- A sliding pad at the inner end of a telescopic arm; one faces forward, one back.
- It sits on the ends of two 6 mm steel walls whose outer faces are 90 mm apart. A 15 mm plate between them has two M8 threads, 20 mm either side of the middle. This seat is 80 mm long in the direction of travel, with the screws halfway. It is open at the arm's inner end; at the other, the end of the sliding tube's own wall stands across it.
- It slides inside a steel tube whose flat inner face is 90 mm wide between the corner radii and lies 15 mm from the seat. Packing of about 2 mm goes under the pad, picked to leave 0.2 mm of play.
- The tube's side walls start 5 mm outside that flat, and its 5 mm face is weak in the middle.
- Load 30 kN on one pad, 350 mm of travel at 30 mm/s.
- Grease enters through the tube's face, 30 mm off the middle, as the pad passes. The nipple's end stands 1 mm inside that face. Grit and damp.
- 60 a year.

A flat pad would press on the middle of a 5 mm wall and bow it. I let only two strips touch, each 8 mm wide and 2 mm in from the pad's edges. They stand over the inner walls and next to the outer tube's corners, so the load passes from side wall to side wall.

The pad is 90 x 78 x 12.8 mm. With 2 mm of packing it fills 14.8 of the 15 mm. The strips have 2 x 8 x 73 = 1,168 mm² after the groove, so 30 kN is 26 MPa, which greased phosphor bronze bears at 30 mm/s.

The countersunk screws leave the pad no slack, so at the seat's full 80 mm a small error would jam it against the sliding tube's wall. At 78 mm it is 1 mm short at each end. It is as wide as the outer tube's flat, and where a corner is rolled 2 mm rounder, a sharp-edged pad would ride on its edges, so the outer edge of each strip has a 2 mm chamfer. A full-length pad with sharp edges would bear only 20 MPa, but neither seat nor slide surely.

The 70 mm relief between them is 2 mm deep. It passes over the grease inlet and stores grease, and a 5 mm cross groove leads it through both strips. The two M8 screws are countersunk into the relief's floor, clear of the tube. The blank is sawn from flat bar and milled.

The part in FreeCAD (millimetres):

```python
"""Tail pad. Its two rails bear next to the outer tube's corners; a cross groove leads grease to both."""

import FreeCAD as App
import Part
from FreeCAD import Vector

GROOVE_W = 5
BOOM_W = 90
TAIL_PAD = (BOOM_W, 78, 12.8)  # 1 mm short of its seat at each end
TAIL_CHAMFER = 2  # clears the outer tube's corners where they are rolled rounder
TAIL_RELIEF = (70, 2)
TAIL_SCREWS = (-20, 20)
CLEAR = {3: 3.2, 4: 4.5, 5: 5.5, 6: 6.6, 8: 9, 10: 11, 12: 13.5, 16: 17.5}
UP = Vector(0, 0, 1)
DOWN = Vector(0, 0, -1)


def block(x0, x1, y0, y1, z0, z1):
    return Part.makeBox(x1 - x0, y1 - y0, z1 - z0, Vector(x0, y0, z0))


def boss(points, way, diameter, length):
    """Cylinders that start at points and run along way."""
    return [Part.makeCylinder(diameter / 2, length, Vector(*p), way) for p in points]


def countersink(points, way, size):
    """Seats for ISO 10642 heads."""
    radius = 1.12 * size + 0.1
    return [Part.makeCone(radius, 0, radius, Vector(*p), way) for p in points]


(width, length, thickness), (relief, depth) = TAIL_PAD, TAIL_RELIEF
pad = block(-width / 2, width / 2, -length / 2, length / 2, 0, thickness)
top_edges = [
    e for e in pad.Edges
    if abs(e.CenterOfMass.z - thickness) < 1e-4 and abs(abs(e.CenterOfMass.x) - width / 2) < 1e-4
]
pad = pad.makeChamfer(TAIL_CHAMFER, top_edges)
pad = pad.cut(block(-relief / 2, relief / 2, -length / 2, length / 2, thickness - depth, thickness))
pad = pad.cut(block(-width / 2, width / 2, -GROOVE_W / 2, GROOVE_W / 2, thickness - depth, thickness))
pad = pad.removeSplitter()
for tool in boss([(x, 0, 0) for x in TAIL_SCREWS], UP, CLEAR[8], thickness):
    pad = pad.cut(tool)
for tool in countersink([(x, 0, thickness - depth) for x in TAIL_SCREWS], DOWN, 8):
    pad = pad.cut(tool)

result = pad.removeSplitter()
Part.show(result)
```
